- One of four finger keys on top of a robot toy's head, for volume and track: 200,000 a year.
- Datum: underside of the round bezel, on the key's own axis; z up, x away from the bezel's centre, which is 7.9 mm off.
- Bezel opening: a slot with round ends, 8.9 × 7.1 mm, long side along x, narrowing 0.6 degrees a side upward. The bezel's top is a dome of 52 mm radius, 3.9 mm high at the bezel's centre.
- Switch below: stem 3.5 mm across, top at z −1.2, travel 0.25 mm, 1.6 N. Its 6 × 6 mm body starts at z −2.75.
- The key needs 0.3 mm of free play upward, must not come out, and must not jam when pressed off centre.

Small, hard and white, made by the hundred thousand: an injection moulding in ABS suits this key.

The cap is an oval of 8.4 × 6.6 mm, with 0.25 mm of room on each side in the bezel. Its top follows the bezel's dome and stands 0.1 mm proud, so a finger can find it.

A flange 0.9 mm thick and 0.9 mm wider all round sits under the bezel. Even with the key pushed fully to one side, about 0.4 mm of it still overlaps the edge, so the key cannot be pulled out. The flange begins 0.3 mm below the bezel, which gives the free play.

The underside is hollowed to a side wall of 1.2 mm, which leaves about 2.2 mm of top instead of a solid block that would sink. A pip of 2 mm at the centre rests on the switch's stem. It ends level with the flange, 1.55 mm above the switch's body, so a tipped key does not touch that body. The switch itself ends the stroke.

The model, in FreeCAD:

```python
"""Crown key. An oval cap, x outward; z = 0 is the bezel's underside. Its pip rests on the switch, and nothing else of it comes near the switch's body, however it tips."""

import math
import FreeCAD as App
import Part
from FreeCAD import Vector

RIB_DRAFT = 0.6
KEY_SLACK = 0.3
CROWN_H = 3.9
CROWN_DOME = 52
KEY_R, KEY_SIZE, KEY_WALL, KEY_FLANGE, KEY_FLANGE_T, KEY_PROUD = 7.9, (8.4, 6.6), 1.2, 0.9, 0.9, 0.1
KEY_PIP_D, KEY_PIP_DOWN = 2, KEY_SLACK + KEY_FLANGE_T


def slope(degrees):
    return math.tan(math.radians(degrees))


def pin(d, length, z, draft=RIB_DRAFT):
    """A drafted round feature that starts at height z: d across at its start, and growing by the draft."""
    return Part.makeCone(d / 2, d / 2 + length * slope(draft), length, Vector(0, 0, z))


def crown_dome(x, lift):
    """The ball that the top of the bezel lies on, raised by lift; the bezel's axis is at this x."""
    # its axis lies along y, to keep the seam and the poles off the key
    return Part.makeSphere(CROWN_DOME + lift, Vector(x, 0, CROWN_H - CROWN_DOME), Vector(0, 1, 0))


def slot(length, width, z):
    """The outline of a slot along x, at height z."""
    r = width / 2
    c = length / 2 - r
    a, b = Vector(-c, -r, z), Vector(c, -r, z)
    d, e = Vector(c, r, z), Vector(-c, r, z)
    return Part.Wire([
        Part.LineSegment(a, b).toShape(),
        Part.Arc(b, Vector(c + r, 0, z), d).toShape(),
        Part.LineSegment(d, e).toShape(),
        Part.Arc(e, Vector(-c - r, 0, z), a).toShape(),
    ])


def drafted_slot(length, width, z, height):
    """A slot-shaped block from height z up, narrowing by the draft."""
    inset = 2 * height * slope(RIB_DRAFT)
    return Part.makeLoft([slot(length, width, z), slot(length - inset, width - inset, z + height)], True, True)


key = drafted_slot(*KEY_SIZE, -KEY_SLACK, 2 * CROWN_H)
key = key.common(crown_dome(-KEY_R, KEY_PROUD))
top = max(key.Faces, key=lambda f: f.CenterOfMass.z)
key = key.makeFillet(0.4, top.Edges)

flange = Part.Face(slot(KEY_SIZE[0] + 2 * KEY_FLANGE, KEY_SIZE[1] + 2 * KEY_FLANGE, -KEY_SLACK))
key = key.fuse(flange.extrude(Vector(0, 0, -KEY_FLANGE_T))).removeSplitter()

key = key.cut(drafted_slot(KEY_SIZE[0] - 2 * KEY_WALL, KEY_SIZE[1] - 2 * KEY_WALL, -KEY_PIP_DOWN, KEY_PIP_DOWN + KEY_WALL))
key = key.fuse(pin(KEY_PIP_D, KEY_PIP_DOWN + KEY_WALL + 0.3, -KEY_PIP_DOWN)).removeSplitter()

result = key
Part.show(result)
```
